- Links a robot's shoulder to its elbow and holds a drive at each end.
- Datum: the shoulder fork's lower face, on the arm's twist axis; distances down, mm.
- Twist drive: 70 across in front, 56 behind its seat at 51.5, six M3 screws on a 63 circle, one 3 mm dowel.
- Elbow axis: at 207, crosswise, between fork cheeks 64 apart.
- Elbow drive: 70 across, slid in from one side. Its front bears 7.5 inside the far cheek, with six M3 screws on a 63 circle and one 3 mm dowel; a 52 output passes through.
- The near side of that bore takes a 70 mm bearing hub, 8 deep, which must come out for service.
- The forearm folds forward by 140 degrees. Its front face runs 26 before the elbow axis.
- Cables run from drive to drive. The drives give off about 15 W each.
- Bending: 29 N m at the elbow, 55 at the shoulder.
- 400 a year, indoors.

Two drive seats at right angles, with a cable hollow between them, make this a cored casting: A356 in sand, with the seats milled. Milled from solid, the hollow would be out of reach.

The twist drive sits on an 8 mm bulkhead. At the elbow a ring 82 mm across and 62 wide leaves 1 mm to each cheek and 6 mm of wall round the 70 mm bore, 5.2 at the ring's rims and 4.5 toward the hollow. The drive bears on the 6.5 mm that remain at the far side. Two M3 set screws through the ring hold the bearing hub, and let it go again.

The front is scooped out above the elbow. Folded to 140 degrees, the forearm's face lies 34 mm before the axis at 81 mm above the elbow, where a front carried straight down at 46 mm would hit it.

Walls are 3.5 mm. Just above the elbow about 34 N m meets some 9,000 mm³, or about 4 MPa, so casting sets the thickness. A 40 x 52 mm opening in the scoop vents the drives' heat, and a cored slot leads the cables into the ring.

CAD program (CadQuery, mm):

```python
"""Upper arm. The origin lies on the shoulder's axis, 58 above the brief's datum; z is up, and -y is forward."""

import math
import cadquery as cq

LEAD = 0.5
TIGHT = 0.02
STOCK = 2

MEDIUM = dict(d=70, circle=63, bolt=3, bolts=6, body=56, flange=52, rise=7.5, dowel=3, reducer=23, sensor=4, foot=7, rib=10)
UPPER_ARM = 265
YOKE_BASE = 58
ELBOW = dict(r=41, inner=32)
GAP = 1
CAST_WALL = 3.5
BULKHEAD = 8
HUB_SET = 4.5
SET_SCREW = (3, 5)
UPPER = [(57, 47, -47, 47, 2), (102, 46.5, -46, 51, 2.1), (135, 44, -40, 55, 2.3), (160, 40, -25, 57, 2.5), (184, 35, -7, 57, 2.7), (207, 30, 1, 55, 3),
         (232, 29, 0, 47, 3.2), (258, 28, -4, 36, 3.2)]
ELBOW_WAY = -32  # where the cable enters the elbow's ring, degrees
GRILLE = (-160, 40, 52)


def section(s, half, front, back, n, slope):
    """The outline across Z at -s: front to back wide at x = 0, half to each side. n: 2 an ellipse, 6 nearly square. Both halves lean in from x = 0 by the draft."""
    y, wide, edges = (front + back) / 2, (back - front) / 2, []
    for high in (half, -half):
        lean = min(slope * abs(high), 0.6 * wide)
        turns = [k * math.pi / 400 for k in range(401)]
        rise = [abs(math.sin(t)) ** (2 / n) if 0 < k < 400 else 0 for k, t in enumerate(turns)]
        fine = [cq.Vector(high * r, y + (wide - lean * r) * math.copysign(abs(math.cos(t)) ** (2 / n), math.cos(t)), -s) for t, r in zip(turns, rise)]
        run = [0]
        for a, b in zip(fine, fine[1:]):
            run.append(run[-1] + (b - a).Length)
        points = [fine[0]]
        for k in range(1, 12):
            stop = run[-1] * k / 12
            i = next(j for j, r in enumerate(run) if r > stop) - 1
            points.append(fine[i] + (fine[i + 1] - fine[i]) * ((stop - run[i]) / (run[i + 1] - run[i])))
        points.append(fine[-1])
        ways = [cq.Vector(way * high, -lean, 0).normalized() * (run[-1] / 12) for way in (1, -1)]
        edges.append(cq.Edge.makeSpline(points, tangents=ways, parameters=list(range(13)), scale=False))
    return cq.Wire.assembleEdges(edges)


def even(rows):
    """Rows at even steps, on curves that pass through the given ones and never overshoot them."""
    steps = [math.hypot(b[0] - a[0], max(abs(v - u) for u, v in zip(a[1:4], b[1:4]))) for a, b in zip(rows, rows[1:])]
    rates = [[(v - u) / h for u, v in zip(a, b)] for a, b, h in zip(rows, rows[1:], steps)]
    slopes = [rates[0], *([2 * p * q / (p + q) if p * q > 0 else 0 for p, q in zip(a, b)] for a, b in zip(rates, rates[1:])), rates[-1]]
    out, count = [], min(max(round(sum(steps) / 14), 8), 36)
    for i in range(count):
        s, k = i * sum(steps) / (count - 1), 0
        while k < len(steps) - 1 and s > steps[k]:
            s, k = s - steps[k], k + 1
        t, h = s / steps[k], steps[k]
        out.append([(1 + 2 * t) * (1 - t) ** 2 * a + t * (1 - t) ** 2 * h * p + t * t * (3 - 2 * t) * b + t * t * (t - 1) * h * q for a, b, p, q in zip(rows[k], rows[k + 1], slopes[k], slopes[k + 1])])
    return out


def limb(rows, wall=0.0, draft=2.0):
    """A link that hangs down z, parted on x = 0, through rows (s, half, front, back, n). With wall: the room inside, which runs 1 past the open ends."""
    if wall:
        inside = []
        for k, (s, half, front, back, n) in enumerate(rows):
            a, b = rows[max(k - 1, 0)], rows[min(k + 1, len(rows) - 1)]
            set_in = [wall * math.hypot(1, (b[i] - a[i]) / (b[0] - a[0])) for i in (1, 2, 3)]
            inside.append((s, half - set_in[0], front + set_in[1], back - set_in[2], n))
        rows = [(inside[0][0] - 1, *inside[0][1:]), *inside[1:-1], (inside[-1][0] + 1, *inside[-1][1:])]
    slope = math.tan(math.radians(draft))
    return cq.Workplane(obj=cq.Solid.makeLoft([section(*r, slope) for r in even(rows)]))


m, half, ring = MEDIUM, ELBOW["inner"] - GAP, (0, 0, -UPPER_ARM)
seat = -YOKE_BASE - m["rise"] - m["reducer"] - m["sensor"] - m["foot"] - m["rib"]
J3_SEAT = cq.Plane(origin=(0, 0, seat), xDir=(0, 1, 0), normal=(0, 0, 1))
J4_SEAT = cq.Plane(origin=(ELBOW["inner"] - m["rise"], 0, -UPPER_ARM), xDir=(0, 0, 1), normal=(1, 0, 0))

# The strap round the elbow, drafted from the parting
edge = ELBOW["r"] - half * math.tan(math.radians(1.5))
elbow_ring = (
    cq.Workplane("XY", origin=ring)
    .polyline([(-half, 0), (-half, edge), (0, ELBOW["r"]), (half, edge), (half, 0)])
    .close()
    .revolve(360, (0, 0, 0), (1, 0, 0))
)

# The cored hollow, with the twist drive's bulkhead and the elbow's ring left standing
bulkhead = (
    cq.Workplane("XY", origin=(0, 0, seat - BULKHEAD))
    .circle(60)
    .circle((m["body"] - 3 * STOCK) / 2)
    .extrude(BULKHEAD + STOCK)
)
ring_core = cq.Workplane("YZ", origin=ring).circle(ELBOW["r"] - 1.5).extrude(50, both=True)
upper_room = limb(UPPER, CAST_WALL).cut(bulkhead).cut(ring_core)

p = limb(UPPER).union(elbow_ring).cut(upper_room)
p = p.cut(cq.Workplane("XY", origin=(0, 0, -YOKE_BASE - GAP)).rect(120, 120).extrude(YOKE_BASE + GAP - 50))

# The bore, threads and dowel hole for a module that is put in from its output side
p = p.cut(cq.Workplane(J3_SEAT).circle(m["d"] / 2 + 1).extrude(STOCK + 1))
r = m["body"] / 2
p = p.cut(
    cq.Workplane("YZ", origin=(0, 0, seat))
    .polyline([(0, 0), (r + LEAD, 0), (r, -LEAD), (r, -BULKHEAD), (0, -BULKHEAD)])
    .close()
    .revolve(360, (0, 0, 0), (0, 1, 0))
)
p = p.cut(
    cq.Workplane(J3_SEAT)
    .polarArray(m["circle"] / 2, 180 / m["bolts"], 360, m["bolts"])
    .circle(m["bolt"] / 2)
    .extrude(-BULKHEAD)
)
p = p.cut(
    cq.Workplane(J3_SEAT)
    .polarArray(m["circle"] / 2, 720 / m["bolts"], 360, 1)
    .circle((m["dowel"] - TIGHT) / 2)
    .extrude(-BULKHEAD)
)

# The elbow's bore
r, depth = m["d"] / 2, half + ELBOW["inner"] - m["rise"]
p = p.cut(
    cq.Workplane("XY", origin=(-half, 0, -UPPER_ARM))
    .polyline([(0, 0), (0, r + LEAD), (LEAD, r), (depth, r), (depth, 0)])
    .close()
    .revolve(360, (0, 0, 0), (1, 0, 0))
)
p = p.cut(cq.Workplane("YZ", origin=ring).circle(m["flange"] / 2 + 1).extrude(half))

# The threads and dowel hole for a module that is put in from its rear
p = p.cut(
    cq.Workplane(J4_SEAT)
    .polarArray(m["circle"] / 2, 180 / m["bolts"] + ELBOW_WAY, 360, m["bolts"])
    .circle(m["bolt"] / 2)
    .extrude(m["rise"])
)
p = p.cut(
    cq.Workplane(J4_SEAT)
    .polarArray(m["circle"] / 2, 720 / m["bolts"] + ELBOW_WAY, 360, 1)
    .circle((m["dowel"] - TIGHT) / 2)
    .extrude(m["rise"])
)

# Set screws round the idler's hub
depth = ELBOW["r"] - m["d"] / 2 + 1
p = p.cut(
    cq.Workplane("XZ", origin=(HUB_SET - half, ELBOW["r"], -UPPER_ARM))
    .circle(SET_SCREW[0] / 2)
    .extrude(depth)
)
p = p.cut(
    cq.Workplane("XY", origin=(HUB_SET - half, 0, -UPPER_ARM - ELBOW["r"]))
    .circle(SET_SCREW[0] / 2)
    .extrude(depth)
)

# Cored cable way from the hollow into the ring
elbow_way = (
    cq.Workplane("XY")
    .box(15, 14, 30)
    .edges("|X")
    .fillet(4)
    .translate((-11.5, 0, 35))
    .rotate((0, 0, 0), (1, 0, 0), ELBOW_WAY)
    .translate(ring)
)
p = p.cut(elbow_way)

middle, wide, high = GRILLE
grille = cq.Workplane("XY").box(wide, 68, high).edges("|Y").fillet(12).translate((0, -26, middle))
p = p.cut(grille)

result = p
```
